- Carries the rating data of an industrial motor: type, voltage, current, torque, speed, power and serial number.
- Place: the painted flat on the connector side of the motor body. The flat is 52 mm high between two rounded groove edges, and 62 mm long between the front joint and the connector's seat.
- A clear guard film will be laid over it and must bond to the paint at least 1 mm past it on every side, still on the flat.
- Surface up to about 100 °C; oil, coolant and wiping with rags.
- No mechanical load.
- 20,000 a year, each with its own serial number.

Paper would soak up oil, and a riveted plate would need holes in a sealed body. A self-adhesive polyester film, 0.2 mm thick, needs neither holes nor tools and takes print well.

Height is limited by the film that goes over it: 52 mm of flat less 1 mm of bond at each edge leaves 50 mm. A label of that height would keep nothing back for placing, or for the 0.2 mm step that the film bridges before it meets the paint, and the bond would fall short of 1 mm at the upper or lower edge. So the label is 45 mm high: under a film 50 mm high, with each laid within 0.5 mm of the flat's middle, at least 1.5 mm of film then reaches past the label above and below, of which 0.5 mm is for the step and the cut, and the film still ends 0.5 mm short of the rounded edges. The width is 27 mm, well inside the 62 mm available, which leaves freedom in placing it. The film, drawn 29.5 mm wide, reaches only 1.25 mm past the label at each side, and 0.5 mm of error in laying each could cut that to 0.25 mm. It is also drawn 52 mm high, the whole flat, so any error in laying it runs it onto a rounded edge. I ask the film's designer for 32 mm wide and 50 mm high, which keeps 1.5 mm at the sides too. The corners have a 2 mm radius, because a sharp corner is the first to lift when wiped.

The outline is cut from printed sheet on a steel-rule die. The adhesive has to be chosen for 100 °C on paint, and that bond should be tested with oil and heat together.

The part in CadQuery (millimetres):

```python
"""Label."""

import cadquery as cq

LABEL_W = 27
LABEL_H = 45  # leaves the guard film, 50 high, its bond above and below
LABEL_T = 0.2

label = (
    cq.Workplane("XY")
    .rect(LABEL_W, LABEL_H)
    .extrude(LABEL_T)
    .edges("|Z")
    .fillet(2)
)

result = label
```
